- Keeps loose leads away from the turning parts of a brake inside a servo motor.
- Datum: rear face of a ring-shaped circuit board, z = 0, z rearward, mm.
- The board is 1.6 thick with a 54 bore. The part rests on it and is centred by it.
- Resin is later poured over the board to z = 1.9.
- The brake's turning disc and armature are 56 across, from z = 3.6 to 11.9. Its fixed body, also 56 across, starts there.
- A rotor 50.2 across is pushed through from the rear at assembly, with strong magnets pulling it sideways.
- A 5 mm temperature probe runs parallel to the axis at radius 32.5 and passes through the board.
- A plug socket stands on the board, 30° round from the probe and 31 from the axis at its nearest. Another stands on the brake's fixed body, from z = 13.9.
- Up to 125 °C in use, and 130 °C while the resin cures; no load but the leads, which are 1.3 and 1.6 thick.
- 20,000 a year.

The brake leaves little room, so this is a thin moulded collar: 57.6 mm inside, 0.8 mm clear of the turning disc, with a wall 1.5 mm thick at its foot. It stands 13.1 mm high and so overlaps the fixed brake body by 1.2 mm, leaving no slit wide enough for a lead.

PPS-GF40 takes the temperature. The wall has 0.6° of draft outside and 0.7° inside, and the mould parts at the board face.

The foot drops into the board's bore with a 53.8 mm pilot and is 1.5 mm thick above it. Resin to 1.9 mm then holds the collar from outside, so no screws or clips are needed. The foot's own bore is 51.4 mm, chamfered at the rear to lead the rotor in. An eye at the side, with a 5.2 mm hole, takes the probe, which stops the ring from turning.

The part in CadQuery (millimetres):

```python
"""Brake shroud. Its foot lies on the board at z = 0, centred in the board's bore and clocked by the probe. The foot's chamfer leads the rotor into the stator."""

import math
import cadquery as cq

REAR_AT = 87
DRAFT = 0.6  # degrees
REGISTER_L = 2
LEAD_IN = 0.4
WINDOW_AT = (32.5, 60)
CORE_END = REAR_AT - REGISTER_L
BOBBIN_ID = 51.4
BOBBIN_PLAY = 0.05
BOARD_ID = 54
BOARD_T = 1.6
BOARD_RISE = 10.5
BOARD_TOP = CORE_END + BOARD_RISE + BOARD_T
SHROUD_ID, SHROUD_T, SHROUD_END, EYE_D = 57.6, 1.5, 110.2, 8  # stands between the leads and the brake's turning parts
PROBE_D = 5
PROBE_HOLE = PROBE_D + 0.2


def polar(radius, angle):
    return radius * math.cos(math.radians(angle)), radius * math.sin(math.radians(angle))


bore, pilot, inner, outer, high = BOBBIN_ID / 2, BOARD_ID / 2 - 2 * BOBBIN_PLAY, SHROUD_ID / 2, SHROUD_ID / 2 + SHROUD_T, SHROUD_END - BOARD_TOP
lean = high * math.tan(math.radians(DRAFT))

shroud = (
    cq.Workplane("XZ")
    .polyline([(bore, -BOARD_T), (pilot - LEAD_IN, -BOARD_T), (pilot, LEAD_IN - BOARD_T), (pilot, 0), (outer, 0), (outer - lean, high),
               (inner + lean + LEAD_IN, high), (inner + lean, high - LEAD_IN), (inner, SHROUD_T), (bore + 1, SHROUD_T), (bore, SHROUD_T - 1)])
    .close()
    .revolve(360, (0, 0, 0), (0, 1, 0))
)
eye = cq.Workplane("XY").pushPoints([polar(*WINDOW_AT)]).circle(EYE_D / 2).extrude(SHROUD_T)
probe_hole = cq.Solid.makeCone(PROBE_HOLE / 2, PROBE_HOLE / 2 + lean, high, pnt=cq.Vector(*polar(*WINDOW_AT), 0))

result = shroud.union(eye).cut(cq.Workplane(obj=probe_hole))
```
